Design the cover for the tail of a servo that sticks out of a steam-sterilised surgical handpiece. Distances run rearward from the housing's tail face.

- Housing: an M15 × 0.5 thread, 6 mm deep, in a bore that runs on to 7 mm.
- Servo: 13 mm across, ending at 3 mm; a 12 mm encoder behind it ends at 8 mm. An O-ring of 13 × 1 mm must seal on the servo's case.
- End plug, which carries the cable: it enters from behind with a 13.07 mm nose from 10 mm, widening to 13.97 mm between 12.8 and 13.6 mm. Its 18 mm shoulder stands at 17.5 mm. An O-ring in its nose, at 11 to 12.3 mm, seals on a 13.1 mm bore and is 13.5 mm across in its groove before it is squeezed.
- The plug has three M1.6 threads, 120° apart, at 14.7 mm.

A sideways tug of 50 N on the cable acts at 32 mm. Water must not reach the encoder. 400 a year.

The cap is a tube that screws into the housing, steadies the servo's tail and ends flush with the plug's 18 mm shoulder. All its work is coaxial but for the three screw holes, so it is turned from 6061, cross-drilled and anodised.

The front O-ring lies in an internal groove just behind the tail face. The groove is 0.8 mm deep from the servo's case, so the 1 mm cord is squeezed by a fifth.

The bore is 13.1 mm and steps up to 14 mm for the last part. The three screw holes lie in that wider part, so the plug's O-ring passes them without touching their edges and is squeezed only after the step. The holes are counterbored 1.1 mm, which leaves 0.9 mm under the heads.

An undercut behind the thread lets the shoulder seat. This is the thinnest ring, 14.3 over 13.1 mm, and the cable's 1.6 N m stresses it to 19 MPa.

CAD program (build123d, mm):

```python
"""Servo cap. Its z runs rearward from its front end, 6 mm ahead of the housing's tail face.

Sizes in _X and _END are places along the handpiece, where the tail face stands at 129.
"""

from build123d import *

LEAD_IN = 0.3
GRIP_END = 129
TAIL_X = 123
TAIL_THREAD = 15
SERVO_D = 13
SEAL_DEPTH = 0.8
SEAL_WIDTH = 1.3
CAP_D, CAP_BORE, CAP_END, CAP_SCREW_X, CAP_SCREW_ANGLES, CAP_SCREW_SINK = 18, 13.1, 146.5, 143.7, (0, 120, 240), 1.1
CAP_MOUTH, CAP_STEP_X, CAP_STEP = 14, 141.6, 0.8  # the plug's O-ring passes the screw holes untouched
M1_6 = (1.6, 0.35, 1.8, 3.3)
UNDERCUT, UNDERCUT_DEPTH = 0.8, 0.35  # relief between a thread and its shoulder


def from_front(front, *corners):
    """A profile whose corners are given along the handpiece, measured from the piece's own front end."""
    return [(d, x - front, *rest) for d, x, *rest in corners]


def undercut(d, shoulder):
    return [(d, shoulder - UNDERCUT), (d - 2 * UNDERCUT_DEPTH, shoulder - UNDERCUT), (d - 2 * UNDERCUT_DEPTH, shoulder)]


CAP_SEAL_X = GRIP_END + 0.8
SERVO_CAP = from_front(
    TAIL_X, (TAIL_THREAD, TAIL_X, LEAD_IN), *undercut(TAIL_THREAD, GRIP_END), (CAP_D, GRIP_END, 0.2), (CAP_D, CAP_END, 0.2),
    (CAP_MOUTH, CAP_END, LEAD_IN), (CAP_MOUTH, CAP_STEP_X + CAP_STEP), (CAP_BORE, CAP_STEP_X), (CAP_BORE, TAIL_X, LEAD_IN))


def chamfered(profile):
    """The profile as (radius, z) corners, with its chamfers drawn out."""
    corners = [Vector(d / 2, z) for d, z, *_ in profile]
    points = []
    for k, corner in enumerate(corners):
        neighbours = (corners[k - 1], corners[(k + 1) % len(corners)])
        points += [corner + (other - corner).normalized() * profile[k][2] for other in neighbours] if len(profile[k]) > 2 else [corner]
    return [(p.X, p.Y) for p in points]


def half_section(profile):
    with BuildSketch(Plane.XZ) as sketch:
        with BuildLine():
            Polyline(*chamfered(profile), close=True)
        make_face()
    return sketch.sketch


def ring_section(outside, inside, start, end):
    return half_section([(outside, start), (outside, end), (inside, end), (inside, start)])


def radial(angle, z, radius):
    """A plane on a round piece's side, facing outward."""
    outward = Vector(1, 0).rotate(Axis.Z, angle)
    return Plane(outward * radius + Vector(0, 0, z), x_dir=(0, 0, 1), z_dir=outward)


with BuildPart() as cap:
    revolve(half_section(SERVO_CAP))
    revolve(ring_section(SERVO_D + 2 * SEAL_DEPTH, SERVO_D - 1, CAP_SEAL_X - TAIL_X, CAP_SEAL_X + SEAL_WIDTH - TAIL_X), mode=Mode.SUBTRACT)
    with Locations(*[radial(angle, CAP_SCREW_X - TAIL_X, CAP_D / 2) for angle in CAP_SCREW_ANGLES]):
        CounterBoreHole(M1_6[2] / 2, M1_6[3] / 2, CAP_SCREW_SINK, 3.5)

result = cap.part
```
